Two arms, 925 mm apart, swing a crossbar with pallet hooks through 57° under an empty pallet's edge. Each runs from a 36 mm hub on a 20 mm shaft, which can be socketed to within 13 mm of the shaft's axis, to the end of the crossbar, a 22 mm round tube parallel to the shaft and 289 mm from it. Lifting puts about 80 N on each arm at a 200 mm lever, but a jammed hook can bring the air cylinder's whole 77 N m into one arm; it should be light, and 600 are needed a year.

The jam decides the strength. A 22 × 2 mm round tube has a section modulus of 577 mm³, so 77 N m gives 133 MPa. In S355 that leaves more than a factor of 2.5. Plain lifting needs only 80 × 200 / 577 = 28 MPa.

Using the crossbar's own diameter lets both tubes be mitred at 45° and welded into a closed corner, with no end cap and no gusset. The other end is sawn square and stands in the hub's socket, which sets its direction and gives the weld a full ring.

The length to the mitre's centre is 289 − 13 = 276 mm. Sawing is the only operation before welding and paint, and the arm weighs about 0.27 kg.

The model, in CadQuery:

```python
"""Short hook arm, along Z from its square end, which stands 13 mm from the shaft's axis."""

import cadquery as cq

SHORT_HOOK = 289
HOOK_TUBE, HOOK_ROOT = 22, 13

wall = 2
length = SHORT_HOOK - HOOK_ROOT
reach = 2 * HOOK_TUBE

tube = (
    cq.Workplane("XY")
    .circle(HOOK_TUBE / 2)
    .circle(HOOK_TUBE / 2 - wall)
    .extrude(length + HOOK_TUBE)
)

# 45 degree mitre, through the tube's axis at its full length
mitre = (
    cq.Workplane("XZ")
    .polyline([(-reach, length - reach), (reach, length + reach), (-reach, length + reach)])
    .close()
    .extrude(HOOK_TUBE, both=True)
)

result = tube.cut(mitre)
```
